Needed 300 times a year, this upright joins a machine's base, whose underside is 20 mm above the bench, to a 98 mm high cross beam whose drive can push it sideways with 125 N, 446 mm up. From its front inner edge at bench level, given as depth/height, the base has M6 screws at 16 and 80/45 and 108, with 6 mm dowels at 48; the beam has M6 screws at 38 and 80/406 and 486, with dowels at 71; buffers sit at 5/434 and 458, a belt's M4 jack screw at 43/455, and cable ways of 25 mm at 61/76 and 446. Covers meet its front and rear, 96 apart, on M3 screws 24 outward at 422 and 470, a cap closes it at 495 on M3 screws 4.5 outward at depth 20 and 27 outward at depth 92.5, and outside hangs an air box on M4 screws at 18/303, 18/400 and 75/470, with valves on M3 at 35 and 81/320 and leads at 59/425. An earth lead enters through the inner side at 77/161.

Cables must climb inside, and screws arrive from four sides, so the column is a closed box, 32 × 96 mm, extruded in 6063-T6.

Its walls differ by task. The inner one is 9 mm, for the M6 threads and the pressed dowels. The front and rear walls are 7 mm, for the covers' threads. The outer one is 4.5 mm and only holds the air box and its valves.

The side push gives 125 × (446 − 108) = 42 N m above the upper base screws. Even if this column took it alone, the stress would stay under 10 MPa.

The beam's screws go in from outside through 11 mm holes in the outer wall, and a 9 mm hole lets a key reach the jack screw. The beam's lower dowel enters a reamed hole and its upper one an upright slot, so their spacing may vary without jamming.

The model, in CadQuery:

```python
"""Left column. Its inner face is x = 0 and outward is -x; its front is y = 425, and the bench is z = 0."""

import cadquery as cq

PITCH = {3: 0.5, 4: 0.7, 5: 0.8, 6: 1.0, 8: 1.25}
CLEAR = {3: 3.4, 4: 4.5, 5: 5.5, 6: 6.6}
DOWEL_SEAT = 5.98
DOWEL_FIT = 6.02
BASE_HALF = 345
FOOT_H = 20
IDLER_T = 8
JACK_V, JACK_W = 9, -IDLER_T / 2  # the jack screw lies above the beam's middle and behind its web
END_SCREW_W = 34
BUFFER_V = 12
DOWEL_HOLE, DOWEL_SLOT = 6.05, 8  # one dowel stands in a slot, so that their distance may scatter
COLUMN_W = 32
COLUMN_Y = (425, 521)
COLUMN_TOP = 495
COLUMN_WALLS = (9, 4.5, 7)
COLUMN_BOLTS = [(y, z) for y in (441, 505) for z in (45, 108)]
COLUMN_DOWELS = [(473, z) for z in (45, 108)]
CABLE_PORT, CABLE_PORT_D, EARTH_PORT = (486, 76), 25, (502, 161)
CAP_SCREWS = [(4.5, 445), (27, 517.5)]  # outward from the column's inner face, and y
BEAM_Z = 446
WEB_Y = 464
BEAM_BOLTS = [(y, BEAM_Z + s * 40) for y in (463, 505) for s in (-1, 1)]
BEAM_DOWELS = [(496, BEAM_Z + s * 40) for s in (-1, 1)]
X_JACK, KEY_HOLE = (WEB_Y - JACK_W, BEAM_Z + JACK_V), 9  # the X belt's jack screw is reached through the opened air box
BEAM_PORT = (486, BEAM_Z)
X_COVER_SCREWS = [(-369, BEAM_Z + dz) for dz in (-24, 24)]
BOX_SCREWS, BOX_PORT = [(443, 303), (443, 400), (500, 470)], (484, 425)
VALVE_SCREWS = [(460, 320), (506, 320)]
X_BUFFERS = [(WEB_Y - END_SCREW_W, BEAM_Z + v) for v in (-BUFFER_V, BUFFER_V)]


def tap(body, points, m, depth):
    """A blind thread, and the tap drill's hole three pitches deeper."""
    return (
        body.pushPoints(points).circle((m - PITCH[m]) / 2).cutBlind(-(depth + 3 * PITCH[m]))
        .pushPoints(points).circle(m / 2).cutBlind(-depth)
    )


def make_left_column():
    inner, outer, ends = COLUMN_WALLS
    length, height = COLUMN_Y[1] - COLUMN_Y[0], COLUMN_TOP - FOOT_H

    cavity = (
        cq.Workplane("XY", origin=(outer - COLUMN_W, COLUMN_Y[0] + ends, FOOT_H))
        .box(COLUMN_W - inner - outer, length - 2 * ends, height, centered=False)
        .edges("|Z").fillet(2)
    )
    post = (
        cq.Workplane("XY", origin=(-COLUMN_W, COLUMN_Y[0], FOOT_H))
        .box(COLUMN_W, length, height, centered=False)
        .edges("|Z").fillet(1)
        .cut(cavity)
    )

    # inner wall
    post = (
        post.copyWorkplane(cq.Workplane("YZ"))
        .pushPoints(COLUMN_BOLTS).circle(6 / 2).cutBlind(-inner)
        .pushPoints(BEAM_BOLTS).circle(CLEAR[6] / 2).cutBlind(-inner)
        .pushPoints(COLUMN_DOWELS).circle(DOWEL_SEAT / 2).cutBlind(-inner)
        .pushPoints(BEAM_DOWELS[:1]).circle(DOWEL_FIT / 2).cutBlind(-inner)
        # an upright slot for the upper dowel of the pair
        .pushPoints(BEAM_DOWELS[1:]).slot2D(DOWEL_SLOT, DOWEL_HOLE, 90).cutBlind(-inner)
        # for the cables and the jack screw
        .pushPoints([CABLE_PORT, BEAM_PORT]).circle(CABLE_PORT_D / 2).cutBlind(-inner)
        .pushPoints([EARTH_PORT]).circle(10 / 2).cutBlind(-inner)
        .pushPoints([X_JACK]).circle(CLEAR[4] / 2).cutBlind(-inner)
    )
    post = tap(post, X_BUFFERS, 4, 9.5)

    # outer wall
    post = (
        post.copyWorkplane(cq.Workplane("YZ", origin=(-COLUMN_W, 0, 0)))
        .pushPoints(BEAM_BOLTS).circle(11 / 2).cutBlind(outer)  # the way in for the beam's bolts
        # for the air box and the jack screw
        .pushPoints(BOX_SCREWS).circle(4 / 2).cutBlind(outer)
        .pushPoints(VALVE_SCREWS).circle(3 / 2).cutBlind(outer)
        .pushPoints([BOX_PORT]).circle(10 / 2).cutBlind(outer)
        .pushPoints([X_JACK]).circle(KEY_HOLE / 2).cutBlind(outer)
    )

    # top
    post = post.copyWorkplane(cq.Workplane("XY", origin=(0, 0, COLUMN_TOP)))
    post = tap(post, [(-x, y) for x, y in CAP_SCREWS], 3, 8)

    # front and rear walls
    return (
        post.copyWorkplane(cq.Workplane("XZ", origin=(0, COLUMN_Y[0], 0)))
        .pushPoints([(x + BASE_HALF, z) for x, z in X_COVER_SCREWS])
        .circle(3 / 2).cutBlind(-length)
    )


result = make_left_column()
```
